Design the cover over two back-up cells in the side of a robot's cast base. It is opened to change cells, gets splashed, and is knocked by bottles.

x points out from the waist axis, y runs along the side, z up from the bench.
- The machined face is at x = 87. A gasket keeps the cover's rim at x = 88.
- The gasket's outline is a rectangle, y = -38 to 38 and z = 19 to 127, with 8 mm corners.
- M4 threads in the face: (±31, 27) and (±31, 119).
- The cell holder's flange and its pull ribbon stand out to x = 88.7, and the holder's two screw heads to x = 90.2. The flange spans y = -21 to 21 and z = 32 to 114, with the heads on it at y = 0; the ribbon runs out to y = 31 between z = 67 and 79.
- The robot's foot reaches x = 95; stay inside it, screw heads included.

We need 1,500 a year.

Between rim and foot there are only 7 mm, so the cover is a shallow tray 5.8 high that ends at x = 93.8. At 1,500 a year a two-part mould is justified, and ABS takes knocks, and shampoo where it is little strained. The wall is 2 mm, which puts the inside at x = 91.8, 1.6 clear of the holder's screw heads.

Each screw sits in a 9 mm well with a floor 3 mm thick. The well is open to the front, so the mould needs no slides, and also toward the nearest corner. The lower two drain there. The upper two open upward and can hold a drop, so the screws and sleeves are stainless. A button head 2.2 high ends at x = 93.2, below the cover's top.

Plastic creeps under a tight screw. The holes are therefore 5.42 mm, for 5.5 mm steel sleeves pressed in. These are 4 long, stand on the casting, bear the screw and hold the gasket's 1 mm gap. They stretch the edge of each hole by 0.08 / 5.42 = 1.5 %, and shampoo can crack ABS that is held so. Soak the first mouldings in it with their sleeves in; if they crack, thicker core pins must ease the holes. The sides lean in by 12°, with a 3 mm radius round the top.

The part in FreeCAD (millimetres):

```python
"""Battery cover."""

import FreeCAD as App
import Part
from FreeCAD import Vector
from math import acos, atan2, cos, degrees, dist, radians, sin, tan

DRAFT = 1.2
GASKET = 1


def polar(r, angle, centre=(0, 0)):
    return centre[0] + r * cos(radians(angle)), centre[1] + r * sin(radians(angle))


def corners(u0, u1, v0, v1, r):
    """The four circles of a rectangle with round corners."""
    return [(u0 + r, v0 + r, r), (u1 - r, v0 + r, r), (u1 - r, v1 - r, r), (u0 + r, v1 - r, r)]


def inset(circles, by):
    return [(u, v, r - by) for u, v, r in circles]


def wrap(circles):
    """Start, middle and end of each arc of a band drawn anticlockwise round circles."""
    normals = [degrees(atan2(b[1] - a[1], b[0] - a[0]) - acos((a[2] - b[2]) / dist(a[:2], b[:2]))) for a, b in zip(circles, [*circles[1:], circles[0]])]
    arcs = []
    for k, (u, v, r) in enumerate(circles):
        sweep = (normals[k] - normals[k - 1]) % 360
        arcs.append([polar(r, normals[k - 1] + sweep * part, (u, v)) for part in (0, 0.5, 1)])
    return arcs


def outline(x, circles):
    """That band as a wire in the YZ plane at x."""
    arcs = [[Vector(x, *p) for p in arc] for arc in wrap(circles)]
    edges = []
    for arc, after in zip(arcs, [*arcs[1:], arcs[0]]):
        edges += [Part.Arc(*arc).toShape(), Part.makeLine(arc[2], after[0])]
    return Part.Wire(edges)


def pad(x, circles, height, taper, edge=0):
    """An outline raised along +X, with draft, and a radius round its top."""
    top = x + height
    end = inset(circles, height * tan(radians(taper)))
    solid = Part.makeLoft([outline(x, circles), outline(top, end)], True, True)
    if edge:
        solid = solid.makeFillet(edge, [e for e in solid.Edges if e.CenterOfMass.x > top - 0.01])
    return solid


HATCH, HATCH_OUTLINE = 87, corners(-38, 38, 19, 127, 8)
HATCH_SCREWS = [(y, z) for y in (-31, 31) for z in (27, 119)]
POCKET_D, COVER_SEAT = 9, 3
LIMITER_HOLE = 5.42
RIM = HATCH + GASKET
WALL = 2


def pocket(x, place, grown=0, height=40):
    """The well that a cover screw sits in; it opens sideways, towards the corner of the cover."""
    r = POCKET_D / 2 + grown
    toward = (place[0] * 0.8, place[1] + (6 if place[1] < 73 else -6))
    way = degrees(atan2(place[1] - toward[1], place[0] - toward[0]))
    return pad(x, [(*place, r), (*polar(18, way, place), r + 1)], height, -DRAFT)


def hatch_form(wall):
    return pad(RIM, inset(HATCH_OUTLINE, wall), 5.8 - wall, 12, 3 - wall)


# The outer body, with the wells for its screws
outside = hatch_form(0)
for place in HATCH_SCREWS:
    outside = outside.cut(pocket(RIM + COVER_SEAT, place))

# The room inside, which leaves a wall round the wells
room = hatch_form(WALL)
for place in HATCH_SCREWS:
    room = room.cut(pocket(RIM - 2, place, WALL - 0.6))

cover = outside.cut(room)
for place in HATCH_SCREWS:
    cover = cover.cut(Part.makeCylinder(LIMITER_HOLE / 2, COVER_SEAT, Vector(RIM, *place), Vector(1, 0, 0)))

result = cover
Part.show(result)
```
